- Side member of a fixed service ladder on a machine tool's column, one on each side; 24 a year.
- **Rungs:** twelve round bars, 18 mm in diameter and 324 mm long, 250 mm apart. They are welded to both rails, whose middle planes are 320 mm apart.
- **Stays:** three on each rail, level with the third, seventh and eleventh rungs. Each is 40 mm wide and 10 mm thick, and is welded to the rail's edge that faces the column. That edge lies 20 mm behind the rungs' axes.
- **Loads:** a climber of 1.5 kN, who may put all his weight on one side, and a pull of 0.5 kN away from the column at any rung.
- **Conditions:** indoors, oily hands and shoes, occasional use for maintenance.

The outward pull decides the section. The lowest rung lies 500 mm below the first stay, so 0.5 kN there bends the rail with 250 N m. I set a flat bar on edge, 40 mm deep away from the column and 12 mm thick. At the rung's hole its section modulus is 12 x (40³ - 18³)/(6 x 40) = 2,900 mm³, and the stress 86 MPa. S235 yields at 235 MPa and welds without preparation. The climber's weight adds only 1,500/(12 x 22) = 6 MPa of direct stress.

The rungs pass into drilled 18 mm holes instead of butting against the bar, so their load does not hang on the weld alone. Each rung end sits 8 mm deep in the 12 mm rail. The remaining 4 mm is a pocket for the weld, on the outside where the torch reaches it.

The bar is 2,820 mm long and ends 35 mm beyond the outer rungs. It is sawn from stock and drilled in a jig, so that both rails match and the rungs lie level. Paint follows after welding.

The part in CadQuery (millimetres):

```python
"""Ladder rail."""

import cadquery as cq

RUNG_Z = 35
RUNG_PITCH = 250
RUNGS = 12

RAIL, RUNG_D = (12, 40), 18
LENGTH = 2 * RUNG_Z + (RUNGS - 1) * RUNG_PITCH

result = (
    cq.Workplane("YZ")
    .rect(LENGTH, RAIL[1])
    .pushPoints([((k - (RUNGS - 1) / 2) * RUNG_PITCH, 0) for k in range(RUNGS)])
    .circle(RUNG_D / 2)
    .extrude(RAIL[0] / 2, both=True)
    .translate((0, LENGTH / 2, 0))
)
```
